- Cross member in the ladder-shaped frame that carries the vacuum cups of a glass lifter.
- Datum: the frame's centre.
- It joins two parallel rails of 60 x 60 mm square tube (outside corners 8 mm), with middles 340 mm apart. One tie sits 170 mm to each side of the centre, measured along the rails.
- Flat steel plates lie on the front and back of the rails round the centre. The front plate ends 200 mm from the centre.
- Worst load: 2 kN at a cup 250 mm outside a rail, level with the frame's centre. It twists the rail by 0.5 kN m, and half of that reaches each tie as bending.
- Outdoors. Weight counts, since it hangs at the end of the boom.
- 300 a year.

The rail wants to roll under the cup's pull, and the tie stops it by bending. A closed square tube does this with little weight. I take 60 x 60 x 4 mm in S355: 250 N m on a section modulus of about 15,000 mm³ gives 17 MPa. Strength would allow less, but the 60 mm height fills the space between the front and back plates, so rails, ties and plates make a closed box round the centre.

Its width of 60 mm also brings the outer face exactly to the front plate's edge, 200 mm from the centre.

The length is the clear distance between the rails, 340 - 60 = 280 mm. Both ends are sawn square and butt against the rails' sides, where they are welded. A rail's side is flat over only 44 mm, so the tie's front and back walls, which carry the bending, end over the rail's rounded corners. The gap there widens from 1 mm at the wall's inside to 8 mm at its outside; it must be filled with weld and ground flush before a plate covers it. There are no holes, so a stop on the saw is the only set-up it needs.

The model, in FreeCAD:

```python
"""Inner tie, drawn along Z about its own middle, which lies 170 mm from the frame's centre."""

import FreeCAD as App
import Part
from FreeCAD import Vector

FRAME_TUBE = (60, 60, 4, 8)
RAIL_GAP = 340


def rounded_bar(wide, deep, corner, long, start):
    bar = Part.makeBox(wide, deep, long, Vector(-wide / 2, -deep / 2, start))
    upright = [e for e in bar.Edges if e.BoundBox.ZLength > long / 2]
    return bar.makeFillet(corner, upright)


def box_tube(section, long, start=0):
    wide, deep, wall, corner = section
    outer = rounded_bar(wide, deep, corner, long, start)
    inner = rounded_bar(wide - 2 * wall, deep - 2 * wall, corner - wall, long, start)
    return outer.cut(inner)


TIE_SPAN = RAIL_GAP - FRAME_TUBE[0]

result = box_tube(FRAME_TUBE, TIE_SPAN, -TIE_SPAN / 2)
Part.show(result)
```
